To open a melting furnace, the user lifts its lid by a 28 mm phenolic ball knob with an M6 thread, and this part holds the knob out to the side of the lid. The lid is a steel cup 116 mm across that may reach 310 °C, and the joint lies on its side, 19 mm above the cup's lower edge. A guard of 100 mm radius about the same axis ends just below the lid, so the knob has to sit outside that radius, yet within 150 mm; the pull is 15 N at most, the knob should stay as cool as it can, and 3,000 are needed a year.

Heat settles the material and the length. An 8 mm rod of 304 stainless, 65 mm long, conducts about 0.012 W/K, while the ball gives off some 0.037 W/K to the air. The knob's end then settles near 95 °C with the lid at 310 °C; mild steel, which conducts three times as well, would bring it to nearly 170 °C. The rod's own loss to the air, left out here, may take some 25 °C off the 95 °C. A 51 mm rod would clear the guard too, but its knob would come to 110 °C, or 90 °C with that loss counted, and burn a bare hand in about a second. Even at 70 °C the ball can burn a bare hand that holds it for some ten seconds. The knob is therefore for a gloved hand only, and the instructions and a hot-surface mark on the furnace must say so.

The 65 mm length puts the ball's near face 123 mm from the lid's axis. That is 23 mm outside the guard, so fingers can close round it from below, and its far side ends at about 148.5 mm.

Bending is slight: 15 N at 76.5 mm gives about 23 MPa at the lid.

The rod is sawn from bar and turned down at one end to an M6 thread 10 mm long, with a 0.7 mm lead chamfer. The 1 mm shoulder behind it stops the knob. The plain end is welded to the cup, far from the thread.

The model, in build123d:

```python
"""Lid rod, drawn upright; on the lid it lies level. z = 0 is the shoulder that stops the knob, and z points away from the lid."""

from build123d import *

LID_ROD_D = 8
LID_ROD_L = 65  # uses the reach of 150 mm, to keep the knob cooler
LID_ROD_THREAD = (6, 10)
LID_ROD_LEAD = 0.7
LOW = (Align.CENTER, Align.CENTER, Align.MIN)
HIGH = (Align.CENTER, Align.CENTER, Align.MAX)

with BuildPart() as rod:
    Cylinder(LID_ROD_D / 2, LID_ROD_L, align=HIGH)
    Cylinder(LID_ROD_THREAD[0] / 2, LID_ROD_THREAD[1], align=LOW)  # M6 for the knob's brass insert
    chamfer(rod.edges().sort_by(Axis.Z)[-1], LID_ROD_LEAD)

result = rod.part
```
